The low-voltage room above each ring switch of an indoor switchgear lineup needs a front cover that comes off for service, 1,200 a year, with no gap over 2.5 mm (IP3X). In mm, with X from the left edge of the 375 wide bay, Y forward from the room's back wall and Z up from the rear top edge of the fascia below, which falls 2.1 to its front, it is held by M4 screws at X70/305 Z295.5 in the flange of a lid, which is 361 wide, has its front at Y120.4 and its top at Z330.5. Behind the cover's face sits a 318 × 117 instrument plate centred on X187.5 Z77, with two 96 × 48 bezels at X100/210 that must show; a control breaker reaches out to Y84, side flanges to Y1.9, and wires come up from the fascia.

The lid already closes the top, so the cover is a tray with two sides and a foot, slipped over the lid's flange with 1.5 mm to spare on each side. It is laser cut and folded from 1.52 mm DC01, and powder coated once the instrument plate is welded in.

The sides are 120 mm deep and end 1.9 mm before the back wall, inside the 2.5 mm of IP3X. A foot just clear of the fascia's top, at Z1.5, would stand 3.6 mm above its lower front, and the lower edges of plain sides would stand 4.5 mm above the fascia at the back and 6.6 mm at the front, so IP3X would be missed at all three. The foot therefore lies at Z-1, and each side has a 12 mm flange too, folded inward behind the foot's and falling with the fascia from Z1 at the back to Z-0.8 behind the foot; that leaves gaps of about 1 mm. The slots that the folds leave at the two lower front corners are 2.2 mm wide at most. Inside, 36 mm stays free in front of the control breaker. The flanges at the bottom are only 12 mm: they stiffen the lower edge, which has no screws, and leave the rest of the bottom open for the wires.

The opening is 278 × 105 mm. It shows both bezels, and the plate overlaps its edges by 20 mm at the sides and 6 mm above and below for the welds.

CAD program (build123d, mm):

```python
"""Switch cover. x runs right from the bay's left edge, y backward and z up:
the brief's Y is 21.9 - y, and its Z is z - 1349.5."""

from build123d import *

SKIN = 1.52
CLEAR = {3: 3.4, 4: 4.5, 5: 5.5, 6: 6.6, 8: 9, 10: 11, 12: 13.5}
BAY = 375
MID = BAY / 2
TOP = 1680
FRAME_Y, FACE_Y = 20, -100  # fronts of the side sheets, and of covers and fascias
COVER_W, COVER_FOOT_Z, COVER_SCREW_U, COVER_SCREW_Z = 367, 1348.5, 117.5, 1645
COVER_FLANGE, COVER_FALL, COVER_SLIT = 12, 2, 1  # flanges at the bottom: width, fall of the sides' toward the front, slit between these and the foot's
LOW_OPENING = (278, 105, 1426.5)
WAYS = {"+x": Vector(1, 0, 0), "-x": Vector(-1, 0, 0), "+y": Vector(0, 1, 0), "-y": Vector(0, -1, 0), "+z": Vector(0, 0, 1), "-z": Vector(0, 0, -1)}
CUT = Mode.SUBTRACT


def facing(point, way):
    """The plane at point whose normal is way; its x lies along x, or along y if way does."""
    return Plane(origin=point, x_dir=(0, 1, 0) if way[1] == "x" else (1, 0, 0), z_dir=WAYS[way])


def at(point, way="+z", turn=0):
    return facing(point, way).location * Rot(0, 0, turn)


def middle(span):
    return (span[0] + span[1]) / 2


def size(span):
    return span[1] - span[0]


def about(centre, width):
    return (centre - width / 2, centre + width / 2)


def block(xs, ys, zs, mode=Mode.ADD):
    with Locations((middle(xs), middle(ys), middle(zs))):
        Box(abs(size(xs)), abs(size(ys)), abs(size(zs)), mode=mode)


def holes(points, axis, d, reach=4):
    """Holes along x, y or z that reach to both sides of the points."""
    with Locations(*[at(p, "+" + axis) for p in points]):
        Hole(d / 2, reach)


def pad(plane, sketch, start, end, mode=Mode.ADD):
    extrude(plane.offset(start) * sketch, amount=end - start, dir=plane.z_dir, mode=mode)


def oblong(w, h, r=0):
    with BuildSketch() as outline:
        RectangleRounded(w, h, r) if r else Rectangle(w, h)
    return outline.sketch


def cutouts(points, axis, w, h, r=0, reach=4):
    for point in points:
        pad(facing(point, "+" + axis), oblong(w, h, r), -reach, reach, CUT)


def bent(points, t, r=None):
    """Section of a bent strip: the points run along one face, and the metal lies to their left."""
    r, line = r or t, [Vector(p) for p in points]
    ways = [(b - a).normalized() for a, b in zip(line, line[1:])]
    lefts = [Vector(-w.Y, w.X) for w in ways]
    other = [p + (a + b) * (t / (1 + a.dot(b))) for p, a, b in zip(line, lefts[:1] + lefts, lefts + lefts[-1:])]
    with BuildSketch() as section:
        Polygon(*line, *other[::-1], align=None)
        for k in range(1, len(line) - 1):
            inner, outer = (other[k], line[k]) if ways[k - 1].cross(ways[k]).Z > 0 else (line[k], other[k])
            fillet(section.vertices().sort_by_distance(inner)[0], r)
            fillet(section.vertices().sort_by_distance(outer)[0], r + t)
    return section.sketch


def tray(side, level, first, second, t, flanges):
    """A sheet whose outer face looks toward side at level, and spans the two other axes in x, y, z order.
    flanges: for an edge, the outside height of its flange (negative: folded outward), or (height, return lip). Inner radius t."""
    inward, spans = -WAYS[side], dict(zip([a for a in "xyz" if a != side[1]], (first, second)))
    flat = {a: (lo + 2 * t * ("-" + a in flanges), hi - 2 * t * ("+" + a in flanges)) for a, (lo, hi) in spans.items()}
    flat[side[1]] = (level, level + t * sum(inward))
    block(flat["x"], flat["y"], flat["z"])
    for edge, flange in flanges.items():
        height, lip = flange if isinstance(flange, tuple) else (flange, 0)
        along = next(a for a in spans if a != edge[1])
        corner = {side[1]: flat[side[1]][height < 0], edge[1]: spans[edge[1]][edge[0] == "+"], along: middle(flat[along])}
        plane = Plane(origin=[corner[a] for a in "xyz"], x_dir=WAYS[edge], z_dir=WAYS[edge].cross(inward * height))
        points = [(-3 * t, 0), (0, 0), (0, abs(height))] + [(-lip, abs(height))] * bool(lip)
        pad(plane, bent(points, t), *about(0, size(flat[along])))


opening = LOW_OPENING

depth = FRAME_Y - FACE_Y
left, right = about(MID, COVER_W)
fall = Plane(origin=(0, FRAME_Y, COVER_FOOT_Z + COVER_FALL), x_dir=(1, 0, 0), z_dir=(0, -depth, -COVER_FALL))  # looks forward, and down with the fascia
with BuildPart() as cover:
    tray("-y", FACE_Y, about(MID, COVER_W), (COVER_FOOT_Z, TOP), SKIN, {"-x": depth, "+x": depth, "-z": COVER_FLANGE})
    block((left, right), (FACE_Y + COVER_FLANGE, FRAME_Y), (COVER_FOOT_Z, COVER_FOOT_Z + 4 * SKIN), CUT)  # makes room for the bends under the sides
    for points in ([(left, COVER_FLANGE), (left, 0), (left + COVER_FLANGE, 0)], [(right - COVER_FLANGE, 0), (right, 0), (right, COVER_FLANGE)]):
        pad(fall, bent(points, SKIN), -1, depth - COVER_FLANGE - COVER_SLIT)
    block((left, right), (FRAME_Y, FRAME_Y + 2), (COVER_FOOT_Z, COVER_FOOT_Z + 2 * COVER_FLANGE), CUT)  # squares their rear ends
    cutouts([(MID, FACE_Y, opening[2])], "y", *opening[:2], 1)
    holes([(MID + s * COVER_SCREW_U, FACE_Y, COVER_SCREW_Z) for s in (-1, 1)], "y", CLEAR[4])

result = cover.part
```
